- Carries the current of one breaker pole from the bus terminal to the fixed contact. An arc's root also runs along it. Used in 800 A and 1200 A breakers.
- Datum: the axis of the terminal bolt; distances run into the breaker.
- Terminal: a copper block 38.1 mm long and 44.45 mm wide, under the strap, with an M12 bolt from the front.
- Fixed contact: a silver-alloy tip of 20 x 24 x 3 mm, centred at 112 mm, pressed from the front with 80 N.
- Case: a flat floor under the strap, a slot 44.8 mm wide through the end wall, and a moulded peg, 10.3 mm at its root, at 49.5 mm.
- Arc chute: stands on the strap from 54 to 120 mm.
- 1200 A continuous in a 40 °C room; faults up to 65 kA.
- 24,000 a year.

At 1200 A the strap should add little heat inside a closed case, so I make it a plain, thick bar: copper of 44.45 x 12.7 mm, sawn to 142.6 mm. It carries 1200/564 = 2.1 A/mm², and 1200/((44.45 − 10.5) × 12.7) = 2.8 beside the peg's hole. Over the 112 mm to the contact it loses about 5 W (3.4 µΩ at 20 °C × 1200²).

The width is that of the terminal block, so the joint uses the whole pad and the sides need no machining. Being straight, the strap lies on the floor from the terminal block to the contact, which backs it up under the contact's 80 N.

There are two holes. The 13 mm one takes the M12 bolt. The 10.5 mm one fits over the peg, which stops the strap from turning as the bolt is tightened. It lies behind the chute, away from the contact where the arc starts.

The tip is brazed on first, 0.5 mm from the end. The strap is silvered afterwards, so that the brazing heat cannot spoil the plating.

CAD program (build123d, mm):

```python
"""Large line strap. The arc's root runs from the tip along the strap, under the plates; in the small frame on an embossed runner."""

from math import radians, sin
from types import SimpleNamespace as Sizes
from build123d import *

INCH = 25.4
MODULE = 1.375 * INCH
LUG_HOLE = {6: 6.4, 8: 8.4, 12: 13}  # terminal pads, as cable lugs to DIN 46235
SIDES = (-1, 1)
DECK_T = 9.53
LINER_T = 0.25
TRIP_BAR = (25, 18)
BRIDGE = 35
LEVER_T = 3.5
SPRING_TILT = 9.5
RECOCKED = 16
THROW = 16.5
CAM_W = 2.6
PLAY = 0.1
FACE_D = 267  # the breakers' faces stand just proud of their covers
LUG_TIER = 31.75


class Frame(Sizes):
    """One size of three-pole breaker: X from line to load end with 0 at the handle, Z from its back."""

    def __init__(self, **sizes):
        super().__init__(**sizes)
        self.poles = (self.pitch, 0, -self.pitch)
        self.walls = [s * self.pitch / 2 for s in SIDES]
        self.parting = self.axis + TRIP_BAR[1] * self.k
        self.strap_top, self.load_top = self.floor + self.strap_t, self.floor + self.load_t
        self.lever_top = self.parting + (LEVER_T * self.k if self.sensor else 0)
        self.reset = RECOCKED if self.sensor else THROW
        self.inside = self.pitch + self.chamber
        self.cams = [s * (self.cheek + self.sheet + 0.2 + CAM_W * self.k / 2) for s in SIDES]
        self.trip_seat = ((TRIP_BAR[0] + self.trip_arm) * self.k, 1.9 * self.k - self.inside)
        self.back = FACE_D - self.depth
        self.deck = self.back - LINER_T - DECK_T
        self.spring_reach = BRIDGE - (self.main_spring[0] / 2 * sin(radians(SPRING_TILT)) + PLAY) / self.k

    def point(self, p, y=0):
        return p[0] * self.k, y, self.axis + p[1] * self.k

    def scaled(self, origin, *points):
        return [((x - origin[0]) * self.k, (z - origin[1]) * self.k) for x, z in points]


SMALL = Frame(
    name="Small", amps=150, k=1, pitch=MODULE, width=104, depth=89, ends=(-83, 69), cavity=(-57, 41), chamber=14.5, pocket=11,
    wall=3, floor=8, axis=30, shield=40, handle_w=25, bosses=[(-63.5, MODULE / 2), (-15, 23.5), (36.5, 23.5)], boss=7.5, case_screw=(2.9, 16), screw_seat=8,
    mount=58, mount_screw=(4, 70), sheet=1.52, yoke_t=1.52, link=1.9, pin=3, cheek=9.7, housing=6.5, frame_screw=(3, 6),
    pins=dict(frame=22, yoke=26, knee=18, link=5, arm=12), trunnion=6, anchor=-8, peg=4, wipe=3.5,
    main_spring=(6.4, 1.25), spring_y=6.15, contact_spring=(6, 1.1, 11), trip_spring=(3, 0.3, 9), trip_arm=10,
    terminal=-72, bolt=6, bolt_length=16, block=(15.9, 18), strap_t=3.04, load_t=3.04, line_w=16, load_w=12.7, shunt=(12, 5, 1), loop=(15.7, 12), weld=24.9,
    contact=-40, tip=(8, 4.5, 2), arm_t=4.76, fingers=(0,), lug_x=54, lug=(18, 18, 28), bore=13, wire_screw=12, lug_bolt=None,
    chute=12.5, chute_end=-35.5, chute_top=49, plate_t=1.21, plate_z=14, plate_pitch=3, notch=-47.5,
    sensor=None, partition=(), levers=[], button_d=4)
LARGE = Frame(
    name="Large", amps=800, k=1.5, pitch=2 * MODULE, width=209, depth=140, ends=(-205, 201), cavity=(-124, 123), chamber=30, pocket=28.5,
    wall=5, floor=13, axis=51, shield=46, handle_w=52, bosses=[(-76, 35), (47, 45), (140, 35)], boss=12.5, case_screw=(4.8, 25), screw_seat=12,
    mount=186, mount_screw=(6, 100), sheet=2.66, yoke_t=3.04, link=3.04, pin=6, cheek=20.5, housing=17.5, frame_screw=(5, 10),
    pins=dict(frame=45, yoke=55, knee=40, link=8, arm=35), trunnion=10, anchor=-10, peg=10.5, wipe=2.1,
    main_spring=(15.3, 2.8), spring_y=12.4, contact_spring=(16, 3, 21), trip_spring=(5, 0.5, 14), trip_arm=10,
    terminal=-178, bolt=12, bolt_length=35, block=(38.1, 44.45), strap_t=12.7, load_t=12.7, line_w=44.45, load_w=44.45, shunt=(34, 10, 2), loop=(46, 51), weld=57,
    contact=-66, tip=(20, 24, 3), arm_t=25, fingers=(0,), lug_x=148, lug=(2 * LUG_TIER, 54, 88), bore=22, wire_screw=20, lug_bolt=(10, 35),
    chute=26.5, chute_end=-58, chute_top=106, plate_t=2.66, plate_z=30.5, plate_pitch=5.5, notch=-84,
    sensor=Sizes(x=92, bar=44.45, stack=26, limb=7.5, window=32, coil=16, leads=(140, 110, 105)), partition=(57.8, 61.2),
    levers=[(78, 0), (66, -32), (78, -58)], bail=26.6, kick=35, button_d=7, board_rests=[(83, 14.5), (114, -18)])
UP = (Align.CENTER, Align.CENTER, Align.MIN)
CUT = Mode.SUBTRACT


def holes(points, diameter, z0, z1):
    with Locations(*((x, y, z0) for x, y in points)):
        Cylinder(diameter / 2, z1 - z0, align=UP, mode=CUT)


def line_peg(f):
    """Behind the chute, out of the arc's way."""
    return f.cavity[0] - f.wall + 0.5


RUNNER_X, RUNNER, RUNNER_H = -49.2, (7.4, 4, 1.5), 1.2  # the small frame's arc runner: its place, its flat top and its height
f = LARGE
embossed = True

start, end = f.terminal - f.block[0] / 2 - 1, f.contact + f.tip[0] / 2 + 0.5
with BuildPart() as strap:
    with Locations(((start + end) / 2 - f.terminal, 0)):
        Box(end - start, f.line_w, f.strap_t, align=UP)
    holes([(0, 0)], LUG_HOLE[f.bolt], 0, f.strap_t)
    holes([(line_peg(f) - f.terminal, 0)], f.peg, 0, f.strap_t)
    if f is SMALL and embossed:
        for z, mode in ((f.strap_t, Mode.ADD), (0, CUT)):
            for rise in (0, RUNNER_H):
                spread = RUNNER_H - rise
                with BuildSketch(Plane.XY.offset(z + rise)), Locations((RUNNER_X - f.terminal, 0)):
                    RectangleRounded(RUNNER[0] + 2 * spread, RUNNER[1] + 2 * spread, RUNNER[2] + spread)
            loft(ruled=True, mode=mode)

result = strap.part
```
